Design the leg for the rear right corner of a 25 kg drone; turned half round, it also serves the front left. Positions are from the aircraft's centre at floor level, x to the right as seen from in front of the nose, y to the rear, z up. The top enters an upright socket of 18.2 mm bore at x 151, y 154, which ends at z 544.5 and has an M3 cross bolt along y at z 496.5. The foot joins a skid along y at x 264, z 20, in a coupler of 18.2 mm bore; the ends meet at y 160, with an M3 cross bolt along x at y 169. A foam sleeve round the foot, touching the ground as far back as y 250, brings up 121 N in a hard landing. A clamp for an 18 mm tube grips the leg at z 363, where it must be straight. 1,000 a year.

Socket, clamp and coupler all take an 18 mm tube, so one continuous bent tube avoids any joint between body and skid. I choose aluminium 6061-T6 with a 1.2 mm wall, anodised.

The leg drops straight from the socket to a knee at z 420, leans outward and rearward, and turns forward at the foot. The knee bends by 26° and the foot by 111°, in different planes. Both use a 54 mm radius, three tube diameters, so one bending die makes them. The outside of the bends stretches by 9/54, or 17%; T6 breaks at about 12%, T4 only at about 22%, so the tube is bent as T4 and aged to T6 before it is anodised. The knee's curve ends well above z 363, which leaves the clamp a straight seat.

The ground force acts 113 mm outward and up to 96 mm behind the socket, 148 mm in all. That gives 121 x 148 = 17.9 N m, and over the tube's 250 mm³ it is 72 MPa, well below the alloy's yield.

The two 3.4 mm cross holes lie inside socket and coupler, which support the tube there.

The part in build123d (millimetres):

```python
"""Right leg. The rear right leg, and turned about z the front left one."""

import math
from build123d import *

ARM_Z = 570  # arm axes above the floor
M3_CLEAR = 3.4
BAND_EAR_H, BRACE_GAP, BRACE_T = 4.5, 9, 3  # the socket hangs from a brace of two strips: its top below the arm axes, the room between the strips, and their thickness
BRACE_U = 208
LEG_V = 58
LEG_SOCKET_HEAD = 6
LEG_BOLT = 54
BRACE_TOP = ARM_Z - BAND_EAR_H
BRACE_BOTTOM = BRACE_TOP - BRACE_GAP - 2 * BRACE_T
LEG_D = 18
LEG_WALL = 1.2
LEG_BEND_R = 54
LEG_BORE = LEG_D - 2 * LEG_WALL
LEG_X = BRACE_U * math.cos(math.radians(30)) - LEG_V * math.sin(math.radians(30))
LEG_Y = BRACE_U * math.sin(math.radians(30)) + LEG_V * math.cos(math.radians(30))
KNEE_Z, SKID_X, FOOT_Y, SKID_Y = 420, 264, 315, 160
FOAM_D = 40
SKID_Z = FOAM_D / 2
COUPLER_BOLT = 9
LEG_PATH = [Vector(LEG_X, LEG_Y, BRACE_BOTTOM - LEG_SOCKET_HEAD), Vector(LEG_X, LEG_Y, KNEE_Z), Vector(SKID_X, FOOT_Y, SKID_Z), Vector(SKID_X, SKID_Y, SKID_Z)]


def bent_tube(points, d, bore):
    with BuildPart() as bent:
        with BuildLine() as path:
            FilletPolyline(*points, radius=LEG_BEND_R)
        with BuildSketch(Plane(points[0], z_dir=points[1] - points[0])):
            Circle(d / 2)
            Circle(bore / 2, mode=Mode.SUBTRACT)
        sweep(path=path.wire())
    return bent.part


with BuildPart() as leg:
    add(bent_tube(LEG_PATH, LEG_D, LEG_BORE))
    with Locations(Plane((LEG_X, LEG_Y, BRACE_BOTTOM - LEG_BOLT), z_dir=(0, 1, 0)), Plane((SKID_X, SKID_Y + COUPLER_BOLT, SKID_Z), z_dir=(1, 0, 0))):
        Hole(M3_CLEAR / 2, LEG_D)

result = leg.part
```
